A sheet for the rotor cores of a stepper motor with two phases and 1.8° steps.

- Four cores, each 11 mm long, sit on one shaft. The two inner ones must stand half a tooth pitch off the outer ones.
- Stator: 35 mm bore, teeth at 7.2° pitch; the air gap is 0.08 mm.
- Shaft: 19 h6 seat, with a keyway 3 mm wide and its floor at radius 8.7. On the way there, cores pass a journal of radius 8.51.
- Ring magnets, 32 mm outside and 19.1 mm inside, lie against the cores' ends.
- The sheets of a core must hold together when they leave the press.
- Torque: 1.89 N m over 88 sheets, or 0.021 N m each.
- 840,000 a year, so one shape should serve all four cores.

At 840,000 a year the sheet is stamped, from 0.5 mm M400-50A; 21 of them and an end sheet make a core. The end sheet has plain holes in place of pits and pegs, so that the core ends flat; pegs there would hold the magnet 0.25 mm off. The 7.2 degree pitch gives 50 teeth. The outside is 34.84 mm, which leaves the 0.08 mm gap; it is stamped 0.1 mm larger and ground to size once the rotor is bonded. Gaps between teeth are 1.3 mm wide and 1.1 mm deep.

The half-tooth offset comes from the key. The first gap lies a quarter pitch, 1.8 degrees, to one side of it. A core turned over has it 1.8 degrees to the other side, so its teeth move by 3.6 degrees. One die therefore makes inner and outer cores. The key only orients a core: its 0.08 mm of play in the keyway lets the teeth turn by 0.5 degrees, so a comb must line them up while the glue cures.

The key is 2.92 mm wide and ends at radius 8.8: clear of the keyway's floor and of the journal that it passes. The bore of 19.03 mm slides on the seat and leaves room for glue. Four pegs, 1.5 mm across and 0.25 mm high, wedge into pits of the next sheet and hold the core together.

The model, in FreeCAD:

```python
"""Rotor lamination."""

import math

import FreeCAD as App
import Part
from FreeCAD import Vector

SHEET = 0.5  # lamination thickness
BORE_D = 35
INTERLOCK_D, INTERLOCK_HIGH, INTERLOCK_TAPER = 1.5, 0.25, 5  # the die wedges each sheet's pegs into the next, so that whole packs leave it
TEETH = 50
TOOTH_PITCH = 360 / TEETH
AIR_GAP = 0.08
ROTOR_D = BORE_D - 2 * AIR_GAP
ROTOR_GAP_WIDE, ROTOR_GAP_DEEP = 1.3, 1.1
CORE_BORE = 19.03
ROTOR_INTERLOCK_R = 13
KEY_WIDE = 2.92
KEY_TIP = 8.8


def polar(r, angle, z=0):
    return Vector(r * math.cos(math.radians(angle)), r * math.sin(math.radians(angle)), z)


def line(a, b):
    return Part.LineSegment(a, b).toShape()


def arc(a, b, c):
    return Part.Arc(a, b, c).toShape()


ROTOR_GAP = ROTOR_D / 2 - ROTOR_GAP_DEEP + ROTOR_GAP_WIDE / 2  # centre of the gap's round bottom
ROTOR_GAP_ANGLES = [(k + 0.25) * TOOTH_PITCH for k in range(TEETH)]  # a quarter pitch off the key: a core turned over is offset by half a tooth
ROTOR_INTERLOCKS = range(45, 360, 90)


def rotor_outline():
    """The key lies on +x."""
    r, w = ROTOR_D / 2, ROTOR_GAP_WIDE / 2
    mouth = math.sqrt(r**2 - w**2)
    edges = []
    for a in ROTOR_GAP_ANGLES:
        turn = App.Rotation(Vector(0, 0, 1), a)
        following = App.Rotation(Vector(0, 0, 1), a + TOOTH_PITCH)
        p1 = turn.multVec(Vector(mouth, -w, 0))
        p2 = turn.multVec(Vector(ROTOR_GAP, -w, 0))
        p3 = turn.multVec(Vector(ROTOR_GAP, w, 0))
        p4 = turn.multVec(Vector(mouth, w, 0))
        p5 = following.multVec(Vector(mouth, -w, 0))
        edges += [
            line(p1, p2),
            arc(p2, polar(r - ROTOR_GAP_DEEP, a), p3),
            line(p3, p4),
            arc(p4, polar(r, a + TOOTH_PITCH / 2), p5),
        ]
    outer = Part.Wire(edges)

    r, w = CORE_BORE / 2, KEY_WIDE / 2
    root = math.sqrt(r**2 - w**2)
    corner = 0.25
    x, y = KEY_TIP + corner, w - corner
    d = corner * math.sqrt(0.5)
    bore = Part.Wire([
        arc(Vector(root, w, 0), Vector(-r, 0, 0), Vector(root, -w, 0)),
        line(Vector(root, -w, 0), Vector(x, -w, 0)),
        arc(Vector(x, -w, 0), Vector(x - d, -y - d, 0), Vector(KEY_TIP, -y, 0)),
        line(Vector(KEY_TIP, -y, 0), Vector(KEY_TIP, y, 0)),
        arc(Vector(KEY_TIP, y, 0), Vector(x - d, y + d, 0), Vector(x, w, 0)),
        line(Vector(x, w, 0), Vector(root, w, 0)),
    ])
    return Part.Face(outer).cut(Part.Face(bore))


def interlocks(z):
    r = INTERLOCK_D / 2
    r_top = r - INTERLOCK_HIGH * math.tan(math.radians(INTERLOCK_TAPER))
    return [Part.makeCone(r, r_top, INTERLOCK_HIGH, polar(ROTOR_INTERLOCK_R, a, z)) for a in ROTOR_INTERLOCKS]


sheet = rotor_outline().extrude(Vector(0, 0, SHEET))
sheet = sheet.cut(interlocks(0))
sheet = sheet.fuse(interlocks(SHEET)).removeSplitter()

result = sheet
Part.show(result)
```
